- Moving table of an air slide; 3,000 yearly.
- Datum: x from its rear face, y from centreline, z from the slide's base.
- Two carriages: 20 × 40, y ±15, centred x 32.5, tops z 33, four M3 each, 16 × 15, 3 deep.
- Rails below: 9 wide, top z 29.5. Housing top z 23.7.
- Tool on top: M5 at x 29 and 77, y ±12.5; 5 mm pins, same x, y 0.
- M5 cap screws must drop through at x 18 and 66, y 0.
- End plate at x 88: 3 mm pins y ±17, z 34; M4 y ±25.5, z 31.
- Hardened stud, rear, z 30: head 7.9 × 3, shank 4.9 × 6.
- Striker, on a seat 23 wide, −y flank, x 28: M5 at x 23 and 33, z 30.
- Tool 30 N; pitching moment 8.4 N m. Top no higher than z 42.

The rail channels run the full length, so the table is an extruded 6063-T6 profile, milled and anodised. The channel ceiling clears the rails by 0.8 mm.

Pockets for the carriages leave a 5 mm top at z 38. Extra-low M3 heads sink 1.6 into it and still clamp 3.4 mm; normal heads would leave 2. The M5 tool threads there are only 5 deep, so tool screws may enter by 4.5.

A 9.9 mm rib between the pockets locates the carriages from inside. The rear access hole is 9.2 mm, to pass an 8.5 mm screw head, and takes nearly all of that rib. A 6 mm window milled through it removes the thin skin and leaves walls 1.5 thick. The stud's head bears on a shoulder in the same rib. Solid flanks beside the channels hold the M4 threads, 12 deep.

The part in CadQuery (millimetres):

```python
"""Table."""

import math
import cadquery as cq

PITCH = {3: 0.5, 4: 0.7, 5: 0.8, 6: 1.0}  # ISO 261 coarse threads
DRILL_POINT = 140
EDGE = 0.3  # broken edges and the mouths of holes
RUN_OUT = 1.5  # drilled depth under a blind thread
REAM_STOCK, REAM_RUN_OUT = 0.2, 0.6
SLIP, PRESS = 0.02, 0.02  # a pin's hole, over or under its size, when finished
ANODISE = 0.01  # what the clear coat of table and end plate takes from a hole
WIDTH = 62
HEIGHT = 38
BODY_H = 23.7
RAIL_SEAT_DEPTH = 0.7
BASE_X = 19
HOLE_PITCH = 48
DOWEL_D, DOWEL_DEPTH, DOWEL_SLOT_L = 5, 4, 6  # a slip fit on ISO 8734 pins, 5 m6
STOPPER_M = 5
DIMPLE_D = 1.2
RAIL_Y = 15
GUIDE_H = 10
CARRIAGE_HOLES = (16, 15)
TABLE_L, TABLE_X, TABLE_GAP = 88, 1, 0.5  # TABLE_X: its rear face when retracted, from the housing's rear face, as is BASE_X
TABLE_BEVEL = (2, 2.5)
BAND_W, BAND_DEPTH = 15, 0.5
CHANNEL_IN, CHANNEL_OUT, CHANNEL_Z, CHANNEL_R = 9.5, 23, 30.3, 1.5
RIB_Y, RIB_Z = 5.5, 25.2
ANVIL_D, ANVIL_Z = 8, 30  # a hardened stud, flush in the rib, for the retraction adjuster to strike
ANVIL_HEAD_L = 3
ANVIL_SHANK_D = 5
ANVIL_SHANK_L = 6
CARRIAGE_X = 32.5
POCKET_L, POCKET_IN, POCKET_OUT, POCKET_R = 48, 4.95, 25.5, 3.5  # the rib locates the carriages
CARRIAGE_CLEAR_D, CARRIAGE_CBORE_D = 3.4, 6
CARRIAGE_CBORE_DEPTH = 1.6  # the heads lie 0.1 under the top
TOP_M, TOP_X, TOP_Y = 5, 29, 12.5  # 5 deep at the rear, where the carriages' middles, relieved by 0.3, lie 5.3 down: tool screws enter 4.5
ACCESS_D = 9.2  # over the base holes when retracted
RIB_WINDOW_W = 6  # opens the rear access hole into both pockets; the rib's walls end 1.5 thick
STRIKER_X, STRIKER_W, STRIKER_DEPTH = 28, 23, 0.5  # seat of the stroke adjuster's striker
STRIKER_PITCH, STRIKER_Z, STRIKER_DIMPLE_Z = 10, 30, 32.5
PLATE_SCREW_M = 4
PLATE_SCREW_Y = 25.5
PLATE_SCREW_Z = 31
PLATE_SCREW_THREAD = 12
PIN_D = 3
PIN_DEPTH = 6
PIN_Y = 17
PIN_Z = 34
SIDES = (1, -1)  # +y, then -y, the side of the housing's air ports
TABLE_Z = BODY_H + TABLE_GAP
RAIL_Z = BODY_H - RAIL_SEAT_DEPTH
POCKET_Z = RAIL_Z + GUIDE_H
BAND_Z = HEIGHT - BAND_DEPTH
BASE_XS = (BASE_X, BASE_X + HOLE_PITCH)
TOP_XS = (TOP_X, TOP_X + HOLE_PITCH)
ACCESS_XS = tuple(x - TABLE_X for x in BASE_XS)
STRIKER_XS = (STRIKER_X - STRIKER_PITCH / 2, STRIKER_X + STRIKER_PITCH / 2)
CARRIAGE_SCREWS = [(CARRIAGE_X + i * CARRIAGE_HOLES[0] / 2, s * RAIL_Y + j * CARRIAGE_HOLES[1] / 2) for s in SIDES for j in SIDES for i in SIDES]
TOP_DOWEL_FIT = SLIP + ANODISE
TABLE_PIN_FIT = ANODISE - PRESS
ANVIL_HOLE_L = ANVIL_SHANK_L + 0.5


def point_length(d):
    return d / 2 / math.tan(math.radians(DRILL_POINT / 2))


def sunk_hole(part, points, d, depth, mouth=EDGE):
    return part.pushPoints(points).cskHole(d, d + 2 * mouth, 90, depth)


def drilled_hole(part, points, d, depth):
    drill = (
        cq.Workplane("XZ")
        .polyline([(0, 0), (d / 2, 0), (d / 2, -depth), (0, -depth - point_length(d))])
        .close()
        .revolve(360, (0, 0, 0), (0, 1, 0))
        .val()
    )
    return part.pushPoints(points).cutEach(lambda loc: drill.moved(loc), True)


def tapped_hole(part, points, m, depth, mouth=EDGE):
    part = drilled_hole(part, points, m - PITCH[m], depth + RUN_OUT)
    return sunk_hole(part, points, m, depth, mouth)


def reamed_hole(part, points, d, fit, depth):
    part = drilled_hole(part, points, d - REAM_STOCK, depth + REAM_RUN_OUT)
    return sunk_hole(part, points, d + fit, depth)


def dimple(part, points):
    cone = cq.Solid.makeCone(DIMPLE_D / 2, 0, DIMPLE_D / 2, cq.Vector(0, 0, 0), cq.Vector(0, 0, -1))
    return part.pushPoints(points).cutEach(lambda loc: cone.moved(loc), True)


def outline(z0, z1, top, bottom=0):
    """Corners (y, z) of a full-width section with bevelled top corners, counter-clockwise."""
    w = WIDTH / 2
    half = ([(w - bottom, z0)] if bottom else []) + [(w, z0 + bottom), (w, z1 - top[1]), (w - top[0], z1)]
    return half + [(-y, z) for y, z in reversed(half)]


TABLE_OUTLINE = outline(TABLE_Z, HEIGHT, TABLE_BEVEL)


def table_grooves():
    """What the extrusion die leaves out of the table: rail channels and the top band."""
    half = [(CHANNEL_OUT, TABLE_Z - 1), (CHANNEL_OUT, CHANNEL_Z), (CHANNEL_IN, CHANNEL_Z), (RIB_Y, RIB_Z)]
    channels = (
        cq.Workplane("YZ")
        .polyline(half + [(-y, z) for y, z in reversed(half)])
        .close()
        .extrude(TABLE_L)
        .edges("|X and >Z and (>Y or <Y)")
        .fillet(CHANNEL_R)
    )
    half = [(BAND_W / 2 - BAND_DEPTH, BAND_Z), (BAND_W / 2 + BAND_DEPTH, HEIGHT + BAND_DEPTH)]
    band = (
        cq.Workplane("YZ")
        .polyline(half + [(-y, z) for y, z in reversed(half)])
        .close()
        .extrude(TABLE_L)
    )
    return channels.union(band)


table = (
    cq.Workplane("YZ")
    .polyline(TABLE_OUTLINE)
    .close()
    .extrude(TABLE_L)
    .faces("<X or >X")
    .edges()
    .chamfer(EDGE)
    .cut(table_grooves())
)

# Underside: a pocket for each carriage
pockets = (
    cq.Workplane("XY", origin=(0, 0, TABLE_Z))
    .pushPoints([(CARRIAGE_X, s * (POCKET_IN + POCKET_OUT) / 2) for s in SIDES])
    .rect(POCKET_L, POCKET_OUT - POCKET_IN)
    .extrude(POCKET_Z - TABLE_Z)
    .edges("|Z")
    .fillet(POCKET_R)
)
table = table.cut(pockets)

# A window through the rib, where the rear access hole takes nearly all of its width
table = table.cut(
    cq.Workplane("XY", origin=(ACCESS_XS[0], 0, TABLE_Z))
    .box(RIB_WINDOW_W, 2 * RAIL_Y, POCKET_Z - TABLE_Z, centered=(True, True, False))
)

# Top: carriage screws, tool threads, access holes, dowel hole and dowel slot
table = (
    table.copyWorkplane(cq.Workplane("XY", origin=(0, 0, HEIGHT)))
    .pushPoints(CARRIAGE_SCREWS)
    .hole(CARRIAGE_CLEAR_D, HEIGHT - POCKET_Z)
)
table = sunk_hole(table, CARRIAGE_SCREWS, CARRIAGE_CBORE_D, CARRIAGE_CBORE_DEPTH, EDGE / 2)
table = sunk_hole(table, [(x, s * TOP_Y) for x in TOP_XS for s in SIDES], TOP_M, HEIGHT - TABLE_Z)
table = table.copyWorkplane(cq.Workplane("XY", origin=(0, 0, BAND_Z)))
table = sunk_hole(table, [(x, 0) for x in ACCESS_XS], ACCESS_D, HEIGHT - TABLE_Z)
table = reamed_hole(table, [(TOP_XS[1], 0)], DOWEL_D, TOP_DOWEL_FIT, DOWEL_DEPTH)
table = (
    table.pushPoints([(TOP_XS[0], 0)])
    .slot2D(DOWEL_SLOT_L, DOWEL_D + TOP_DOWEL_FIT)
    .cutBlind(-DOWEL_DEPTH)
)

# Ends: the anvil's seat in the rib, and the end plate's pins and threads
table = table.copyWorkplane(cq.Workplane("ZY", origin=(0, 0, ANVIL_Z)))
table = sunk_hole(table, [(0, 0)], ANVIL_D, ANVIL_HEAD_L, EDGE / 2)
table = table.copyWorkplane(cq.Workplane("ZY", origin=(ANVIL_HEAD_L, 0, ANVIL_Z)))
table = drilled_hole(table, [(0, 0)], ANVIL_SHANK_D, ANVIL_HOLE_L)
table = sunk_hole(table, [(0, 0)], ANVIL_SHANK_D, ANVIL_HOLE_L)
table = table.copyWorkplane(cq.Workplane("YZ", origin=(TABLE_L, 0, 0)))
table = reamed_hole(table, [(s * PIN_Y, PIN_Z) for s in SIDES], PIN_D, TABLE_PIN_FIT, PIN_DEPTH)
table = tapped_hole(table, [(s * PLATE_SCREW_Y, PLATE_SCREW_Z) for s in SIDES], PLATE_SCREW_M, PLATE_SCREW_THREAD)

# Port flank: the striker's seat
table = table.cut(
    cq.Workplane("XY", origin=(STRIKER_X, -WIDTH / 2, TABLE_Z))
    .box(STRIKER_W, 2 * STRIKER_DEPTH, HEIGHT - TABLE_Z, centered=(True, True, False))
)
table = table.copyWorkplane(cq.Workplane("XZ", origin=(0, STRIKER_DEPTH - WIDTH / 2, 0)))
table = sunk_hole(table, [(x, STRIKER_Z) for x in STRIKER_XS], STOPPER_M, WIDTH / 2 - POCKET_OUT)
table = dimple(table, [(STRIKER_X, STRIKER_DIMPLE_Z)])

result = table
```
